To wash a dust canister, the owner presses one button and takes its cap off; until then the button's catch carries half the weight of the hanging bin, about 6 N, and half the push of the filter's squeezed foam seals, about 12 N (830 mm² at some 0.03 MPa give 25 N in all). From the canister's axis and the room's floor, the cap's front wall has an outer radius of 81 mm and an inner one of 78, with a round hole of 21.9 mm at z 327. The tube inside it ends at z 313, has a 76 mm inner radius and offers a catch window 14 mm wide from z 307.2 to 310.5. A 7 mm coil spring pushes outward from a wall 60 mm in front of the axis; inward travel ends at a collar of 71 mm radius up to z 310.5 and at the cap's dish, 72 mm from the axis at z 349.5. The button must be found at a glance on a dark grey cap, and 100,000 are made yearly.

Button and catch can be one piece, because the press that the thumb gives is also the way that the hook must move. I mould it in ABS, which takes chrome plating well, and the bright face stands out on the dark cap.

A leg 12 mm wide and 2.2 thick hangs down inside the tube, and its hook reaches 2 mm out into the window. Pressing moves it 2.55 mm, so the hook comes clear. The 18 N of bin and seals act about 2.2 mm off the leg's middle: 40 N mm on 9.7 mm³ is 4.1 MPa, a tenth of what ABS bears.

A push on the round face could tip the piece. So a tongue runs up to z 349.5 and meets the dish just as the leg meets the collar below. A wider plate behind the face bears on the cap from inside and keeps the button from falling out. The hook's lower side is a ramp, which lets the cap click on without a press. It is cut into the leg's foot and starts 0.3 mm behind the leg's front. Its lower edge is straight, and the ends of this edge lie 75.8 mm from the axis, while the tube's rim is open to 76.3, so they slide in. A ramp that started 0.3 mm before the leg would have these ends at 76.4, where they can land on the rim.

The model, in CadQuery:

```python
"""Release button."""

import math

import cadquery as cq

WALL = 2
RIB = 1.6
DRAFT = 0.6
TUBE_Z = (107.3, 313)
CAP_R = 81.2
BUTTON_Z, BUTTON_R = 327, 10.5
BUTTON_PLATE = (-75.8, 349.5)

LEDGE_R = 76
CATCH_Z = (307.2, 310.5)
BUTTON_Y = (-CAP_R - 0.6, -LEDGE_R + 0.1)  # face, and the front of its leg
COLLAR_R = 13.8

(face, leg), (y, z), t = BUTTON_Y, BUTTON_PLATE, 2.2
low, high, top = CATCH_Z[0] + 0.3, CATCH_Z[1] - 0.1, BUTTON_Z - BUTTON_R + 1  # of the hook, and top of the leg

button = cq.Workplane("XZ", origin=(0, y, BUTTON_Z)).circle(BUTTON_R).extrude(y - face, taper=DRAFT)

# bears on the cap from inside
flat = TUBE_Z[1] + 0.6 - BUTTON_Z
half = math.sqrt(COLLAR_R**2 - flat**2)
collar = (
    cq.Workplane("XZ", origin=(0, y + t / 2, BUTTON_Z))
    .moveTo(-half, flat)
    .threePointArc((0, COLLAR_R), (half, flat))
    .close()
    .extrude(t)
)
tab = (
    cq.Workplane("XZ", origin=(0, y + t / 2, (BUTTON_Z + z) / 2))
    .rect(8, z - BUTTON_Z)
    .extrude(t)
    .edges("|Y")
    .fillet(1)
)

# leg and hook; the ramp starts in the leg's foot, clear of the tube's round rim
hook = (
    cq.Workplane("YZ")
    .polyline([(leg + 0.3, low), (leg - 2, high - 0.8), (leg - 2, high), (leg, high), (leg, top), (leg + t, top), (leg + t, low)])
    .close()
    .extrude(6, both=True)
)

pocket = (
    cq.Workplane("XZ", origin=(0, leg + t, BUTTON_Z))
    .circle(BUTTON_R - RIB)
    .extrude(leg + t - (face + WALL), taper=DRAFT)
)

# guides the spring
pin = (
    cq.Workplane("ZX", origin=(0, face + WALL, BUTTON_Z))
    .circle(2)
    .extrude(y + t / 2 - (face + WALL), taper=DRAFT)
)

result = button.union(collar.union(tab)).union(hook).cut(pocket).union(pin)
```
